- Turning shoulder of a welding robot; carries the arm and two joint drives. Datum: turning axis, and the face of the reducer below (z 0); x forward, y left.
- Reducer below: spigot 199 × 8, thirteen M10 on 232. Its gears, 152 and 56 across, at z 12–33. The larger one's bearing, 100 outside, at z 35–45; lip seal 80 above it.
- Its motor: upright at x −100, face z 67, spigot 110, four M8 on 145.
- Arm joint: axis along y at x 150, z 200. Reducer 222 across, shoulder at y −70, spigot 180 × 20, sixteen M10 on 200. Its motor, same face as above, 45 behind the shoulder.
- Leads leave on the turning axis at z 66 through a 52 spigot.
- Stop dog: face x 163, screws y ±28, z 31. Spool bracket: face y 146, M10 at x 22 and 58, z 19.
- Arm torque 0.99 kN m static, 1.85 peak; its end stops take 14.8 kN at radius 125.
- Both drives greased; IP65. 200 a year.

The shape is a disc with a deep hood on it, closed round two greased drives. At 200 a year a sand casting in ductile iron gives that in one stiff piece.

Two inner cores form the gear room over the lower reducer and the grease room behind the arm's reducer. The hood is 262 mm across, with walls of about 13 mm round the 222 mm reducer, and tapers down into the disc, so the arm's torque spreads before it reaches the thirteen screws.

Seats that must agree are bored from one side. The 199 mm spigot seat and the 100 mm bearing seat both open downward. The arm motor's 110 mm spigot is bored through from the reducer's side, which keeps the input gear in line.

Two cast lugs take the arm's end stops at 125 mm radius. The rear one stands 22 mm out of the hood's rim. The lower one stands free in the hood's mouth, 44 mm out of the reducer's seat face. There 14.8 kN, 34 mm from its root, bends it with about 165 MPa; ductile iron yields at 250 MPa or more. The three bores that take a reducer's or the leads' spigot with its O-ring, 199, 180 and 52 mm, have a long lead-in, 1.1 × 1.9 mm. The steps for the two motors' O-rings have a short one, 0.4 × 0.4 mm. Pads for the dog and the spool bracket are cast on and milled.

The model, in FreeCAD:

```python
"""Turret. Here z 0 is the foot of the robot's base, 195 below the face of the lower reducer."""

import math
import FreeCAD as App
import Part
from FreeCAD import Vector

PITCH = {4: 0.7, 5: 0.8, 8: 1.25, 10: 1.5}
CORE_HOLE = {4: 3.3, 5: 4.2, 8: 6.8, 10: 8.5}
LEAD_IN, O_LEAD_IN = (0.4, 0.4), (1.1, 1.9)
ORIGIN, Z_AXIS = Vector(0, 0, 0), Vector(0, 0, 1)
FLIP = App.Placement(ORIGIN, App.Rotation(Vector(1, 0, 0), 180))


def toward(way, at=(0, 0, 0)):
    """A place whose z points that way."""
    z = Vector(*[(way[1] == a) * (1 if way[0] == "+" else -1) for a in "XYZ"])
    x = Vector(0, 1, 0) if way[1] == "X" else Vector(1, 0, 0)
    return App.Placement(Vector(*at), App.Rotation(x, z.cross(x), z, "ZXY"))


def pos(x, y, z):
    return App.Placement(Vector(x, y, z), App.Rotation())


def turn(angle):
    return App.Placement(ORIGIN, App.Rotation(Z_AXIS, angle))


def polar(radius, angle):
    return radius * math.cos(math.radians(angle)), radius * math.sin(math.radians(angle))


def ring(circle, angles, z=0):
    """Places on a circle of that diameter: a count, or a list of angles."""
    if not isinstance(angles, list):
        angles = [360 * (k + 0.5) / angles for k in range(angles)]
    return [pos(*polar(circle / 2, a), z) for a in angles]


def grid(xs, ys, z=0):
    return [pos(x, y, z) for x in xs for y in ys]


def rod(d, start, end, place=App.Placement()):
    return Part.makeCylinder(d / 2, abs(end - start), Vector(0, 0, min(start, end))).transformed(place.toMatrix())


def sharp(points):
    points = [Vector(*p) for p in points]
    return Part.Face(Part.makePolygon(points + points[:1]))


def drilled(d, deep, place, above=0):
    """A blind hole down from a place, which ends in the drill's point."""
    profile = sharp([(0, 0, above), (d / 2, 0, above), (d / 2, 0, -deep), (0, 0, -deep - 0.3 * d)])
    return profile.revolve(ORIGIN, Z_AXIS, 360).transformed(place.toMatrix())


def rounded_brick(xs, ys, zs, r):
    block = Part.makeBox(*[max(v) - min(v) for v in (xs, ys, zs)], Vector(min(xs), min(ys), min(zs)))
    return block.makeFillet(r, block.Edges)


class Bolts:
    """A set of screws. A seat lies under a head, its z points out of the work; grip: from there to the thread."""

    def __init__(self, m, length, grip, seats):
        self.m, self.length, self.grip, self.seats = m, length, grip, seats

    def moved(self, place):
        return Bolts(self.m, self.length, self.grip, [place * s for s in self.seats])

    def flipped(self):
        return Bolts(self.m, self.length, self.grip, [s * FLIP for s in self.seats])

    @property
    def depth(self):
        return math.ceil(self.length - self.grip + 1.5 * PITCH[self.m])

    def tapped(self, through=0):
        end = -self.grip - (through or self.depth)
        holes = [rod(self.m, end, -self.grip, s) for s in self.seats]
        if not through:
            holes += [rod(CORE_HOLE[self.m], end - 3 * PITCH[self.m], end, s) for s in self.seats]
        return holes


def hull(circles, grow=0):
    """The outline round circles (x, y, r), counter-clockwise."""
    circles, runs, edges = [(Vector(x, y, 0), r + grow) for x, y, r in circles], [], []
    following = circles[1:] + circles[:1]
    for (a, ra), (b, rb) in zip(circles, following):
        way = b - a
        angle = math.degrees(math.atan2(way.y, way.x) + math.asin((ra - rb) / way.Length)) - 90
        out = Vector(*polar(1, angle), 0)
        runs.append((a + out * ra, b + out * rb, angle))
    for (start, end, angle), after, (centre, r) in zip(runs, runs[1:] + runs[:1], following):
        edges.append(Part.LineSegment(start, end).toShape())
        if r > 0:
            middle = centre + Vector(*polar(r, angle + (after[2] - angle) % 360 / 2), 0)
            edges.append(Part.Arc(end, middle, after[0]).toShape())
    return Part.Wire(edges)


def corners(xs, ys, r):
    (x0, x1), (y0, y1) = sorted(xs), sorted(ys)
    return [(x0 + r, y0 + r, r), (x1 - r, y0 + r, r), (x1 - r, y1 - r, r), (x0 + r, y1 - r, r)]


def prism(outline, start, end, place=App.Placement()):
    face = Part.Face(outline).translated(Vector(0, 0, start))
    return face.extrude(Vector(0, 0, end - start)).transformed(place.toMatrix())


def swell(circles, levels, place=App.Placement()):
    """A drafted body: the outline round the circles, grown by so much at each level (z, grow)."""
    outlines = [hull(circles, grow).translated(Vector(0, 0, z)) for z, grow in levels]
    return Part.makeLoft(outlines, True, True).transformed(place.toMatrix())


def seat(d, mouth, floor, place=App.Placement(), lead=LEAD_IN):
    """The room of a bore with a lead-in at its mouth."""
    way = 1 if floor > mouth else -1
    profile = sharp([(0, 0, mouth), (d / 2 + lead[0], 0, mouth), (d / 2, 0, mouth + lead[1] * way), (d / 2, 0, floor), (0, 0, floor)])
    return profile.revolve(ORIGIN, Z_AXIS, 360).transformed(place.toMatrix())


SIDE = toward("-Y")  # a view from the robot's right: x forward, y up, z out to the right
ALONG = toward("+X")  # a view from ahead: x to the left, y up, z forward
SHOULDER_OUT, SHOULDER_HIGH = 150, 395
J2_RANGE = (-60, 175)

SERVO_SPIGOT_D = 110
SERVO_BOLTS = Bolts(8, 25, 12, ring(145, 4, -12)).flipped()

# The J2 reducer, from the shoulder of its case, output toward +z
CYCLOID_CASE = (180, -20)  # diameter, inner end
CYCLOID_MOTOR_BACK = 45  # to the motor's face
CYCLOID_CASE_BOLTS = Bolts(10, 60, 42, ring(200, 16, 42))

MOTOR_SEAL = (3.2, 2.7)
GLAND_SPIGOT = (52, 8)
GLAND_BOLTS = Bolts(5, 10, 4, grid((-34, 34), (0,), 4))
TURRET_Z = 195
J1_SPIGOT = (199, 8)
J1_CASE_BOLTS = Bolts(10, 75, 61, ring(232, [180 + 360 * k / 14 for k in range(1, 14)], 134)).flipped()
J1_MODULE = 2
CENTRE_TEETH = 74
PINION_TEETH = 26
J1_MOTOR_X = -J1_MODULE * (CENTRE_TEETH + PINION_TEETH) / 2
J1_PAD_Z = 262
CENTRE_SEAT = 100  # H7. The 6816 is the centre gear's second bearing; it slides into this seat, and centres the reducer before that is screwed down
J1_MOTOR = toward("-Z", (J1_MOTOR_X, 0, J1_PAD_Z))
TURRET_DISC = [(0, TURRET_Z), (141, TURRET_Z), (141, 211), (136, 215), (130, 215), (130, 230), (124, 236), (112, 238), (108, 248), (98, 254), (0, 254)]
TURRET_GLAND, GLAND_BOSS_D = pos(0, 0, J1_PAD_Z - 1) * turn(90), 92
HOOD_R, HOOD_WALL, HOOD_Y, HOOD_RING_Y, HOOD_ROUND = 131, 13, (-92, 48), 12, 5
HOOD = [(SHOULDER_OUT, SHOULDER_HIGH, HOOD_R), (66, 226, 16), (118, 226, 16)]
HOOD_LUG = (113, 137), (HOOD_Y[0], -72), (514, 540)  # on the hood's rim, for a dial gauge; a screw keeps its thread clean
HOOD_SCREW = Bolts(4, 8, 0, [pos(sum(HOOD_LUG[0]) / 2, sum(HOOD_LUG[1]) / 2, HOOD_LUG[2][1])])
J2_SEAT_Y = -70
J2_PLACE = toward("-Y", (SHOULDER_OUT, J2_SEAT_Y, SHOULDER_HIGH))
DOG_X, DOG_THICK = 163, 12
DOG_SHOULDER = (12, 30)
DOG_BOLTS = Bolts(10, 46, DOG_SHOULDER[1] + 1, [toward("+X", (DOG_X + DOG_THICK, y, 226)) for y in (-28, 28)])
EYE_AT = toward("-Y", (-30, -146, 210))  # this eye takes the hoses' ties; the arm is hoisted by its foot
EYE_BOLT = Bolts(10, 17, 0, [EYE_AT])
SPOOL_PAD_Y, SPOOL_X, BRACKET_THICK = 146, 40, 8
SPOOL_BOLTS = Bolts(10, 25, BRACKET_THICK, [toward("+Y", (SPOOL_X + x, SPOOL_PAD_Y + BRACKET_THICK, 214)) for x in (-18, 18)])
J1_PORTS, J2_PORTS = grid((-15,), (-68, 68), TURRET_DISC[-1][1]), [pos(SHOULDER_OUT, -46, SHOULDER_HIGH + HOOD_R - 2)]  # J1: grease in and out; J2: one port, its other is in the upper arm
TOOLING_HOLES = [pos(*polar(132, a), 0) for a in (-64, 116)]

# The J2 stop: a steel block on the upper arm. At each end of the range it meets a buffer on a cast lug of the turret
STOP_RADIUS, STOP_ANGLE, STOP_ACROSS = 125, 90, 44
OVERRUN = 2
BUFFER, STOP_LUG, LUG_DRAFT = (18, 20, 10), (20, 28, 4), 1 / 55  # a lug: radial, across, and how far it stands inside the block's radius
STOP_LUG_SPAN = (J2_SEAT_Y, 44)  # from, to along the axis
ZERO_HOLE = (3, 3)
ZERO_HOLES = [toward("-Y", (0, -TURRET_DISC[1][0], 203)), toward("+X", (SHOULDER_OUT + HOOD_R - 1, -52, SHOULDER_HIGH))]


def stop_ends():
    """The block's angle at each lug, and on which side of it the lug stands."""
    return (STOP_ANGLE - J2_RANGE[0] + OVERRUN, 1), (STOP_ANGLE - J2_RANGE[1] - OVERRUN, -1)


def lugs(place):
    """The two cast lugs of a stop."""
    (start, end), (radial, across, inside) = STOP_LUG_SPAN, STOP_LUG
    x, near = STOP_RADIUS - inside, STOP_ACROSS / 2 + BUFFER[2]
    levels = [(start, (end - start) * LUG_DRAFT), (end, 0)]
    return [swell(corners((x - radial / 2, x + radial / 2), (way * near, way * (near + across)), 2), levels, place * turn(angle)) for angle, way in stop_ends()]


def motor_recess():
    return swell(HOOD, [(-J2_SEAT_Y - CYCLOID_MOTOR_BACK, -HOOD_WALL - 2.5), (-90, -HOOD_WALL + 0.5)], SIDE)


def turret_body():
    body = swell(HOOD, [(-HOOD_Y[1], -0.9), (0, 0), (-HOOD_Y[0], -1.7)], SIDE)
    above_ring = hull([(60, 600, 0), (HOOD_RING_Y, 600, 0), (HOOD_RING_Y + 24, 476, 24), (60, 412.35, 0)])
    body = body.cut(prism(above_ring, -20, 320, ALONG))
    body = body.makeFillet(HOOD_ROUND, [edge for edge in body.Edges if all(abs(v.Y) > 1 for v in edge.Vertexes)])  # both rims
    body = body.cut(swell(HOOD, [(-J2_SEAT_Y, -HOOD_WALL - 2), (100, -HOOD_WALL - 1)], SIDE))
    body = body.fuse([*lugs(J2_PLACE), rounded_brick(*HOOD_LUG, 2)]).removeSplitter()
    body = body.cut(motor_recess())
    disc = sharp([(r, 0, z) for r, z in TURRET_DISC]).revolve(ORIGIN, Z_AXIS, 360)
    body = body.fuse(disc).removeSplitter()
    body = body.fuse(prism(hull(corners((J1_MOTOR_X - 67, J1_MOTOR_X + 62), (-67, 67), 14)), 210, J1_PAD_Z)).removeSplitter()
    body = body.fuse([prism(hull(corners((100, DOG_X), (-44, 44), 4)), 208, 243), rod(GLAND_BOSS_D, -10, 0, TURRET_GLAND)]).removeSplitter()
    spool_pad = prism(hull(corners((SPOOL_X - 33, SPOOL_X + 33), (198, 230), 6)), -SPOOL_PAD_Y, -100, SIDE)
    return body.fuse([rod(26, -30, 0, EYE_AT), spool_pad]).removeSplitter()


def turret_room():
    """Two cores: the room of the J1 gears, and the grease room behind the J2 reducer."""
    gears = [rod(166, 150, 228), rod(76, -50, -GLAND_SPIGOT[1], TURRET_GLAND), rod(GLAND_SPIGOT[0] - 6, 150, 290), rod(66, 202.5, 290, pos(J1_MOTOR_X, 0, 0))]
    grease = [rod(130, -28, 40, J2_PLACE), rod(172, -17, 40, J2_PLACE), rod(102, -80, 0, J2_PLACE)]
    return gears[0].fuse(gears[1:]).removeSplitter(), grease[0].fuse(grease[1:]).removeSplitter()


def motor_seat(place, deep=6):
    """The bore of a motor's spigot, the step of its O-ring, and its screws' holes."""
    d = SERVO_SPIGOT_D
    return [rod(d, 0, deep, place), seat(d + MOTOR_SEAL[0], 0, MOTOR_SEAL[1], place), *SERVO_BOLTS.moved(place).tapped()]


def ports(seats, deep):
    """Grease ports, M10 at their mouths."""
    return [hole for s in seats for hole in (rod(10, -14, 4, s), rod(CORE_HOLE[10], -deep, -14, s))]


def cycloid_seat(place):
    """What a housing has cut for a cycloidal reducer and its motor. The motor's spigot is bored through from the reducer's side, in line with it."""
    d, floor = CYCLOID_CASE
    motor = place * pos(0, 0, -CYCLOID_MOTOR_BACK)
    return [seat(d, 0, floor - 0.5, place, O_LEAD_IN), *motor_seat(motor, CYCLOID_MOTOR_BACK), *CYCLOID_CASE_BOLTS.moved(place).tapped()]


turret = turret_body()
turret = turret.cut(list(turret_room()))
turret = turret.cut([seat(J1_SPIGOT[0], TURRET_Z, TURRET_Z + J1_SPIGOT[1] + 0.5, lead=O_LEAD_IN), seat(CENTRE_SEAT, 228, 240), rod(80, 240, 249)])  # reducer, 6816 bearing, lip seal
turret = turret.cut([*motor_seat(J1_MOTOR), *J1_CASE_BOLTS.tapped(), *ports(J1_PORTS, 27), *ports(J2_PORTS, 66)])
turret = turret.cut(cycloid_seat(J2_PLACE))
turret = turret.cut([*DOG_BOLTS.tapped(), *(drilled(DOG_SHOULDER[0], DOG_BOLTS.grip, s) for s in DOG_BOLTS.seats)])
turret = turret.cut([*EYE_BOLT.tapped(), *HOOD_SCREW.tapped(), *SPOOL_BOLTS.tapped(), *(rod(7, TURRET_Z, 240, p) for p in TOOLING_HOLES)])
turret = turret.cut([seat(GLAND_SPIGOT[0], 0, -GLAND_SPIGOT[1], TURRET_GLAND, O_LEAD_IN), *GLAND_BOLTS.moved(TURRET_GLAND).tapped(GLAND_SPIGOT[1]), *(drilled(*ZERO_HOLE, p, 2) for p in ZERO_HOLES)])

result = turret.removeSplitter()
Part.show(result)
```
